Low in the tail of an outdoor robot, a dark panel fills an opening in a 4 mm plastic shell, and a 60 GHz radar, whose face stands 21 mm behind the skin, must see through it. Measured from the centre line and the ground, the opening is 322 mm wide at its top edge, 111 mm up. It widens to 366 mm at the shell's lower edge, 62 mm up, where it is open. The skin's plan is |x/306|^4.8 + |y/383|^4.8 = 1. Corner trims start 186 mm to each side behind the shell. Two clips, 28 mm wide and centred at 60 mm to each side, are held by the panel's back and locate the shell on the chassis. Spray and small knocks are normal. Yearly need: 30.

Radar rules out metal, and the panel must match a curved skin closely. PA12 powder printing gives both without a tool; the piece is sanded and given dark paint, which must be free of metal flakes.

The face lies flush with the skin and leaves a 0.5 mm gap to the shell. Behind the shell runs a flange 2.5 mm thick that overlaps the opening's edge by 5 mm and is bonded there. Face and flange share one back surface, about 6.7 mm under the skin, so the clips get a smooth, solid seat anywhere along it.

The lower edge ends level with the shell at 62 mm. The flange is cut off at 185 mm to each side, 1 mm short of the corner trims. This narrows its overlap over the lowest 8 mm, to just under 2 mm at the lower edge.

How much signal this thickness costs the radar has to be measured.

The model, in build123d:

```python
"""Diffuser."""

import functools
import math
from build123d import *

UP = (Align.CENTER, Align.CENTER, Align.MIN)
BOND = 0.15
BASE_ROWS = [(38, 38, 307, 384, 4.8), (113, 125, 305, 382, 4.8), (188, 212, 303, 380, 4.72), (263, 299, 301, 378, 4.56),
             (338, 386, 299, 376, 4.3), (348, 400, 298, 375, 4.25), (355, 413, 297, 372, 4.2), (361, 425, 296, 366, 4.15), (370, 437, 295, 356, 4.05),
             (385, 449, 291, 337, 3.9), (406, 458, 284, 308, 3.65), (430, 464, 274, 273, 3.3), (452, 467, 262, 237, 2.9), (469, 469, 249, 204, 2.5),
             (480, 480, 224, 184, 2.45), (492, 492, 194, 160, 2.4)]  # the nose repeats the tail
BASE_SPANS = ((0, 4), (4, 8), (8, 15))  # rows of the wall, the crease and the bonnet
BASE_WALL = 4
BASE_Z0 = 62
DIFFUSER_X = 185
TRIM_R = 3.5  # corners of routed openings
DIFFUSER_CORNERS = [(-193, 40), (193, 40), (161, 111), (-161, 111)]
PANEL_GAP, LAP = 0.5, 10  # gap round the face; twice the flange's overlap behind the shell


def oval(a, b, n, turn):
    """The point of a full oval (2 an ellipse, 6 nearly square) at that angle."""
    c, s = math.cos(turn), math.sin(turn)
    r = (abs(c) ** n + abs(s) ** n) ** (-1 / n)
    return a * r * c, b * r * s


def ring(points):
    return Wire([Edge.make_spline(points, periodic=True, parameters=list(range(len(points) + 1)))])


def sunk(grid, depth, closed=True):
    """Rows of points, each moved so far into the surface that they span; the first and last row stay level."""
    out = []
    for i, row in enumerate(grid):
        below, above, moved = grid[max(i - 1, 0)], grid[min(i + 1, len(grid) - 1)], []
        for k, p in enumerate(row):
            before, after = (row[k - 1], row[(k + 1) % len(row)]) if closed else (row[max(k - 1, 0)], row[min(k + 1, len(row) - 1)])
            along, rise = (sum((v.normalized() for v in (p - a, b - p) if v.length), Vector()) for a, b in ((before, after), (below[k], above[k])))
            normal = along.cross(rise).normalized()
            if i in (0, len(grid) - 1):
                normal = Vector(normal.X, normal.Y, 0) / (normal.X**2 + normal.Y**2)
            moved.append(p - normal * depth)
        out.append(moved)
    return out


def prism(sketch, y0=-500, y1=-290):
    """An outline in x and z, drawn out along y."""
    return Solid.extrude(Plane.XZ.offset(-y1) * sketch.face(), (0, y0 - y1, 0))


def outline(corners, radius, grow=0.0):
    with BuildSketch() as shape:
        Polygon(*corners, align=None)
        fillet(shape.vertices(), radius)
        if grow:
            offset(amount=grow)
    return shape.sketch


@functools.cache
def base_body(depth=0.0):
    """The base's skin, or the surface that lies so deep under it."""
    turns = [math.tau * (k / 64 + 0.25) for k in range(64)]
    grid = [[Vector(*oval(a, b, n, t), z + (flank - z) * abs(math.cos(t)) ** 3) for t in turns] for z, flank, a, b, n in BASE_ROWS]
    rings = [ring(row) for row in sunk(grid, depth)]
    wall, crease, bonnet = (Shell.make_loft(rings[first:last + 1]).face() for first, last in BASE_SPANS)
    return Solid(Shell([Face(rings[0]), wall, crease, bonnet, Face(rings[-1])])).fix()


def diffuser_outline(grow=0.0):
    return outline(DIFFUSER_CORNERS, TRIM_R, grow)


def inlay(face, flange, thick=2.5, recess=0.0):
    """Fills an opening of the tail, with a flange that is bonded behind the shell."""
    with BuildPart() as piece:
        add(base_body(recess) & prism(face))
        add(base_body(BASE_WALL + BOND) & prism(flange))
        add(base_body(BASE_WALL + BOND + thick), mode=Mode.SUBTRACT)
    return piece.part


with BuildPart() as trim:
    add(inlay(diffuser_outline(-PANEL_GAP), diffuser_outline(LAP / 2)))
    with Locations((0, -350, BASE_Z0)):
        Box(2 * DIFFUSER_X, 100, 100, align=UP, mode=Mode.INTERSECT)

result = trim.part
```
